The top of the rotor on a drone's clockwise motors, seen from above. It carries the propeller and drives it directly at up to 20,900 rpm with 18 mN m. Zero height is the motor's foot.

From below it meets a 2 mm shaft, slightly oversize for a press fit, that ends at 17.3 mm and has a stop face at 12 mm. A steel ring, bore 16 mm and outside 17.6 mm, ends at 13 mm. Inside the ring sit twelve magnets, evenly spaced, each up to 2.9 mm wide, with their tops at 10.8 mm. The fixed winding reaches 11.65 mm, within 13 mm diameter.

Above, the propeller's hub is 7 mm high with a 5.1 mm bore, and its underside is at 17 mm. An M5 nut, threaded 7.3 mm deep and set by hand, clamps it and must not work loose. The winding needs cooling air through this part. Thrust is 1.8 N. We use 6,000 a year.

Ring, shaft and propeller must share one axis, so the seat, skirt and M5 stud are turned as one piece. It is aluminium 7075-T6, chosen for strength because the shaft's hole runs up into the stud and leaves a 1.5 mm wall at its root.

The stud's thread is left-handed: on a clockwise rotor the propeller's drag then tightens the nut. It ends at 30 mm, which puts 6 mm of it inside the nut.

A skirt 3 mm long and 16.035 mm across presses into the steel ring, and a rim at 13 mm stops the ring. Twelve notches in the skirt, 3 mm wide and 0.8 mm deep, space the magnets and set their height.

The underside at 12 mm clears the winding by 0.35 mm. Six windows are milled from above down to 13.3 mm, each with a 2.2 mm air hole in its floor. They stop just outside the 9 mm propeller seat. Black anodising finishes it.

The model, in CadQuery:

```python
"""Left-hand bell. For the clockwise rotors: with a left-hand thread, the propeller's drag tightens the nut."""

import math
import cadquery as cq

TUBE_TOP = 11.3
STATOR_Z = 4.8
STATOR_H = 6
BELL_D = 17.6
RING_BORE = 16
RING_TOP = 13
POLES = 12
SKIRT_Z, SKIRT_BORE, PRESS = 10, 14.2, 0.035  # the bell's skirt is pressed into the flux ring, with retaining compound
MAGNET_SEAT_W = 3  # a notch in the skirt spaces each magnet and stops it
BELL_RIM, BELL_TOP, BELL_TOP_D, SEAT_D, SEAT_Z = 13.3, 15, 14.5, 9, 17
WINDOWS, WINDOW_R, WINDOW_D, WINDOW_FLARE = 6, 6.1, 3, 18
AIR_HOLE_D, AIR_HOLE_R = 2.2, 5.9  # in the windows' floors
STUD_D = 5
STUD_TOP = 30
SHAFT_D = 2
SHAFT_TOP = 17.3
COLLAR_H = 0.7
BELL_LOW = TUBE_TOP + COLLAR_H


def turned(profile):
    """A solid of revolution about z, from corners (radius, z)."""
    return cq.Workplane("XZ").polyline(profile).close().revolve(360, (0, 0, 0), (0, 1, 0))


LEAD_IN = 0.3
BORE_LEAD = 0.15
SKIRT_R, MAGNET_TOP = (RING_BORE + PRESS) / 2, STATOR_Z + STATOR_H
BELL_INSIDE = [(SHAFT_D / 2, BELL_LOW + LEAD_IN), (SHAFT_D / 2 + LEAD_IN * math.tan(math.radians(30)), BELL_LOW), (SKIRT_BORE / 2, BELL_LOW), (SKIRT_BORE / 2, SKIRT_Z)]
BELL_UNDER = [(SKIRT_R - BORE_LEAD, SKIRT_Z), (SKIRT_R, SKIRT_Z + LEAD_IN), (SKIRT_R, RING_TOP), (BELL_D / 2, RING_TOP)]
BELL_OVER = [(STUD_D / 2 - 0.5, STUD_TOP), (STUD_D / 2, STUD_TOP - 0.5), (STUD_D / 2, SEAT_Z), (SEAT_D / 2, SEAT_Z), (SEAT_D / 2, BELL_TOP),
             (BELL_TOP_D / 2, BELL_TOP), (BELL_D / 2, BELL_RIM)]
SHAFT_HOLE_TOP = SHAFT_TOP + 1.2


def window_corners():
    """Centres of the three round corners of a window; it flares toward the rim."""
    run = BELL_D / 2 + 0.5 - WINDOW_R
    return [(WINDOW_R, 0), *((WINDOW_R + run, way * run * math.tan(math.radians(WINDOW_FLARE))) for way in (-1, 1))]


body = turned([(0, SHAFT_HOLE_TOP + 0.6), (SHAFT_D / 2, SHAFT_HOLE_TOP)] + BELL_INSIDE + BELL_UNDER + BELL_OVER[::-1] + [(0, STUD_TOP)])
window = (
    cq.Workplane("XY", origin=(0, 0, BELL_RIM))
    .polyline(window_corners())
    .close()
    .offset2D(WINDOW_D / 2)
    .extrude(SEAT_Z - BELL_RIM)
)
for i in range(WINDOWS):
    body = body.cut(window.rotate((0, 0, 0), (0, 0, 1), i * 360 / WINDOWS))
air_holes = (
    cq.Workplane("XY")
    .polarArray(AIR_HOLE_R, 0, 360, WINDOWS)
    .circle(AIR_HOLE_D / 2)
    .extrude(STUD_TOP)
)
magnet_seats = (
    cq.Workplane("XY", origin=(0, 0, SKIRT_Z))
    .polarArray(SKIRT_R, 0, 360, POLES)
    .rect(MAGNET_SEAT_W, MAGNET_SEAT_W)
    .extrude(MAGNET_TOP - SKIRT_Z)
)

result = body.cut(air_holes).cut(magnet_seats)
```
